A vertical tool slide is balanced by a tension spring beside it. Each end of the spring hangs on a post: one on the slide, one on a fixed block above. One design should serve both places.

- Both posts stand square on flat vertical aluminium faces in the same plane, which is the datum. The slide's face is only 8 mm wide; the block is 8 mm thick behind its face. Both can be drilled and tapped.
- The spring is 16 mm in outside diameter, of 1 mm wire, with full loops at its ends. It must touch neither the faces nor a cover 22.5 mm out from them.
- It pulls with 7 to 12 N along the faces as the slide travels 50 mm, and must not wander along the post.
- A technician must be able to change the spring and the posts.
- Production: 1,000 posts a year.

I put the spring's centre 11 mm from the face. With its 8 mm radius, that leaves 3 mm to the face and 3.5 mm to the cover.

The post is a 6 mm round, 14 long, which fits on the 8 mm wide face. A 3.2 bore lets an M3 x 20 screw pass right through and grip 6 mm of aluminium, so the post has no thread of its own and comes off with one key. The spring tries to tip it with 12 N x 11 mm = 132 N mm; over the 3 mm radius of its foot, 44 N of screw force holds that, far less than an M3 gives.

The loop lies in a groove 1.5 wide, with a 4.8 mm neck. The groove is 0.6 deep, more than half the wire, so the loop can't creep out, and 0.8 mm of wall remains round the bore. Posts are drilled, grooved and parted off from bright 303 bar, then tumbled so that no burr marks the wire. Stainless has no plating for the loop to wear through.

CAD program (CadQuery, mm):

```python
"""Spring post."""

import cadquery as cq

POST_D = 6
POST_L = 14
POST_BORE = 3.2
POST_NECK = (4.8, 1.5)
POST_GROOVE = 11


def disc(d, z0, z1):
    return cq.Workplane("XY", origin=(0, 0, z0)).circle(d / 2).extrude(z1 - z0)


groove = disc(
    POST_D, POST_GROOVE - POST_NECK[1] / 2, POST_GROOVE + POST_NECK[1] / 2
)

result = (
    disc(POST_D, 0, POST_L)
    .cut(groove)
    .union(disc(POST_NECK[0], 0, POST_L))
    .cut(disc(POST_BORE, 0, POST_L))
)
```
